- Closes the rear of a mower's electrics box. Mechanics take it off to reach fuses and batteries.
- 400 a year.
- Datum: the middle of the box's lower rear edge.
- The opening's frame is 850 wide and 201 high outside. It has flat rims 16 high along top and bottom, and only the edge of a plate at each side.
- M5 nuts sit in the rims at ±123 and ±369, 9 and 192 up.
- The middle 373 of the lower rim, with its nuts at ±123, is the lip of the battery drawer, which slides in with 1.5 play at each side.
- A foam gasket, 16 wide and 3 thick, runs round the edge and is to be squeezed to 2.
- Loads: the gasket's pressure, knocks from branches, and the hands that lift it off.
- It must keep out rain and dust, and is the rearmost part of the machine, so depth is wanted for nothing else.

The box already has rims behind the opening, so the cover needs none of its own. A flat plate covers the gasket all round and adds the least length to the machine.

It covers the frame exactly, 850 × 201 mm, with 3 mm corner radii. At 1.5 mm thick it weighs 0.85 × 0.201 × 1.5 × 7.85 = 2.0 kg, which one hand can hold while the other starts a screw. It is cut from DC01 sheet.

Fourteen 5.5 mm holes, seven in each row, match the brief's eight nuts and six more. They give each M5 screw 0.25 mm all round, to take up the welded box's tolerance. They don't take up the drawer's 1.5 mm: if it is clamped off its middle, its screws miss their nuts. So when the drawer has been out, its screws are started while the battery clamp is loose. The clamp is then tightened from under the box, and the screws last. The screws lie within the gasket's 16 mm width and squeeze it directly.

With screws at the brief's eight nuts alone, the plate would be too limp between them. Soft cellular rubber, squeezed by a third, presses with about 0.03 N/mm², which is 16 × 0.03 = 0.48 N per mm of edge. Half the plate's height has I = 100 × 1.5³ / 12 = 28 mm⁴. Under that load it would bow 0.48 × 246⁴ / (384 × 210 000 × 28) = 0.8 mm between screws 246 mm apart, even if they held it rigidly. The foam eases as the plate bows, but midway the gasket would still be about 2.4 mm thick instead of 2, and thicker in the outer fields, where rain could get in. So the cover has six more holes, at 0 and ±246 in both rows, which halve the pitch to 123 mm. If half the height still bent with the edge, that would cut the bow to a sixteenth, 0.05 mm. Over so short a span only a strip of about 25 mm does, and the bow is 0.05 × 100 / 25 = 0.2 mm, which the foam follows. The price is fourteen screws to undo instead of eight.

The six screws need M5 nuts at the same places. The box's designer is asked for five, at ±246 in the lower rim and at 0 and ±246 in the upper one, and the drawer's designer for one at 0 in its lip. The gasket's designer is asked for six more 5.5 mm holes to match.

The laser makes the whole part in one cut, with no folding. The outline is then brushed to a 0.3 mm edge, because hands grip it there, and the plate is powder coated.

The part in CadQuery (millimetres):

```python
"""Box cover. x = 0 is its middle and y = 0 its outer face, with the machine's rear toward +y; z = 0 lies 294 below the brief's datum."""

import cadquery as cq

CLEAR = {3: 3.4, 4: 4.5, 5: 5.5, 6: 6.6, 8: 9, 10: 11, 12: 13, 16: 17}  # clearance holes
EDGE_BREAK = 0.3  # on cut edges that a hand meets, where the piece is too large to tumble
SIDE_X = 428
BOX_FLOOR = 294
BOX_EAVE = 495
COVER_T = 1.5
BOX_SHIM, BOX_SHIMS = (30, 48, 1), 3  # between box and side plate, as many as the gap takes
BOX_OUT = SIDE_X - BOX_SHIMS * BOX_SHIM[2]
COVER_SCREWS = [(x, z) for z in (BOX_FLOOR + 9, BOX_EAVE - 9) for x in (-369, -246, -123, 0, 123, 246, 369)]  # close enough that the plate keeps the gasket squeezed between them


def box_cover_blank():
    return (
        cq.Workplane("XZ", origin=(0, 0, (BOX_FLOOR + BOX_EAVE) / 2))
        .rect(2 * BOX_OUT, BOX_EAVE - BOX_FLOOR)
        .extrude(COVER_T)
        .edges("|Y")
        .fillet(3)
    )


screw_holes = cq.Workplane("XZ").pushPoints(COVER_SCREWS).circle(CLEAR[5] / 2).extrude(COVER_T)

result = box_cover_blank().faces("|Y").edges().chamfer(EDGE_BREAK).cut(screw_holes)
```
